The year on a date stamp is set with this wheel. A fingertip turns its rim either way with up to 9 N and draws an endless rubber band round.

Measure from the 3.8 mm axle's axis. The band is 8 mm wide and pulls with about 8 N. It rests on the wheel with flat lugs, 4.4 mm long and 0.5 mm high, whose faces lie 6.7 mm from the axis, one every 45°. Its type reaches 9.7 mm out, and the finger should not touch it. The frame's edges are 10.4 mm out at front and back, and elsewhere there is room to 14 mm.

Along the axle the wheel has 9.5 mm, between a frame leg and the next wheel's flat disc, which guides one edge of the band. In its box, the stamp's wheels rest on a 22 mm opening.

Indoors, unlubricated. 50,000 a year.

One acetal moulding joins rim and drum, so the finger's torque needs no key, and acetal runs dry on steel.

The band's flat lugs ask for an eight-sided drum, 13.4 mm across flats. A rounded rib on each corner stands about 0.35 mm proud, in the gap between two lugs, and pushes the band along.

The flange is 24.5 mm across. That is 2.5 mm beyond the type, 1.8 mm beyond the frame and wide enough to rest on the box's opening. It is 1.2 mm thick, with 44 teeth 1.1 mm high for grip. The drum is 8.3 mm long, which leaves the band 0.3 mm of side play.

I core the drum out round a 6.4 mm hub, so that it cools more evenly than a solid one. The wall is 1.2 mm thick at the flats, and draft thins it there to about 1 mm at the open end. Through the ribs it is 2.1 mm, so they cool last and may sink slightly. The 4 mm bore runs the full 9.5 mm, so the band's pull hardly tilts the wheel.

The part in FreeCAD (millimetres):

```python
"""Year wheel."""

import FreeCAD as App
import Part
from FreeCAD import Vector
from math import acos, asin, atan2, cos, hypot, pi, radians, sin, tan

WHEEL_D = 24.5
FLANGE_T = 1.2
YEAR_W = 9.5
TEETH, TOOTH_H, GAP_TIP, GAP_ROOT, TOOTH_R = 44, 1.1, 1.2, 0.45, 0.25
DRUM_AF, FLATS = 13.4, 8  # a block lies on each flat of the drum
RIB_D, RIB_PCD, RIB_R = 1, 14.2, 0.1  # a rib on each corner drives the band by its lugs
DRUM_WALL, HUB_D, BORE, LEAD_IN, DRAFT = 1.2, 6.4, 4, 0.4, 0.5
POCKET_DRAFT, POCKET_R = 1, 0.5
STEP = 360 / FLATS  # of a wheel, for one place
width = YEAR_W

tip, root = WHEEL_D / 2, WHEEL_D / 2 - TOOTH_H
hub, rim, drum_l = HUB_D / 2, DRUM_AF / 2 - DRUM_WALL, width - FLANGE_T
lean = drum_l * tan(radians(POCKET_DRAFT))


def polar(r, a):
    return Vector(r * cos(a), r * sin(a), 0)


# half angles of a gap at its root and at the tip circle
pitch = 2 * pi / TEETH
flank = atan2((GAP_TIP - GAP_ROOT) / 2, TOOTH_H)
root_r, root_a = hypot(root, GAP_ROOT / 2), atan2(GAP_ROOT / 2, root)
tip_a = flank + asin((GAP_ROOT / 2 * cos(flank) - root * sin(flank)) / tip)

edges = []
for i in range(TEETH):
    a = (i + 0.5) * pitch
    gap = [
        polar(tip, a - tip_a),
        polar(root_r, a - root_a),
        polar(root_r, a + root_a),
        polar(tip, a + tip_a),
    ]
    edges += [Part.LineSegment(p, q).toShape() for p, q in zip(gap, gap[1:])]
    land = Part.Arc(gap[-1], polar(tip, a + pitch / 2), polar(tip, a + pitch - tip_a))
    edges.append(land.toShape())
teeth = Part.Face(Part.Wire(edges)).extrude(Vector(0, 0, FLANGE_T))
teeth = teeth.makeFillet(
    TOOTH_R, [e for e in teeth.Edges if e.BoundBox.ZLength > FLANGE_T / 2]
)

# angles from the line through a rib to the normal of the next flat,
# and to the point where the rib runs into its fillet
half = radians(STEP / 2)
rib_a = half + acos(
    (DRUM_AF / 2 + RIB_R - RIB_PCD / 2 * cos(half)) / (RIB_D / 2 + RIB_R)
)


def drum_outline(z, inset):
    """Outline of the drum at height z, drawn in by inset."""
    rib_r, fillet_r = RIB_D / 2 - inset, RIB_R + inset
    places = []
    for i in range(FLATS):
        a = radians((i + 0.5) * STEP)
        rib = polar(RIB_PCD / 2, a) + Vector(0, 0, z)
        before = rib + polar(RIB_D / 2 + RIB_R, a - rib_a)
        after = rib + polar(RIB_D / 2 + RIB_R, a + rib_a)
        places.append([
            before - polar(fillet_r, a - half),
            before - polar(fillet_r, a - (half + rib_a) / 2),
            rib + polar(rib_r, a - rib_a),
            rib + polar(rib_r, a),
            rib + polar(rib_r, a + rib_a),
            after - polar(fillet_r, a + (half + rib_a) / 2),
            after - polar(fillet_r, a + half),
        ])
    outline = []
    for p, following in zip(places, places[1:] + places[:1]):
        outline += [Part.Arc(*p[k:k + 3]).toShape() for k in (0, 2, 4)]
        outline.append(Part.LineSegment(p[-1], following[0]).toShape())
    return Part.Wire(outline)


drum = Part.makeLoft(
    [drum_outline(FLANGE_T, 0), drum_outline(width, drum_l * tan(radians(DRAFT)))],
    True,
    True,
)

floor = Vector(0, 0, FLANGE_T)
pocket = Part.makeCone(rim, rim + lean, drum_l, floor).cut(
    Part.makeCone(hub, hub - lean, drum_l, floor)
)
pocket = pocket.makeFillet(
    POCKET_R,
    [e for e in pocket.Edges if all(abs(v.Z - FLANGE_T) < 1e-6 for v in e.Vertexes)],
)

result = (
    teeth.fuse(drum)
    .cut(pocket)
    .cut(Part.makeCylinder(BORE / 2, width))
    .removeSplitter()
)
result = result.makeChamfer(
    LEAD_IN,
    [
        e
        for e in result.Edges
        if isinstance(e.Curve, Part.Circle) and abs(e.Curve.Radius - BORE / 2) < 1e-6
    ],
)
Part.show(result)
```
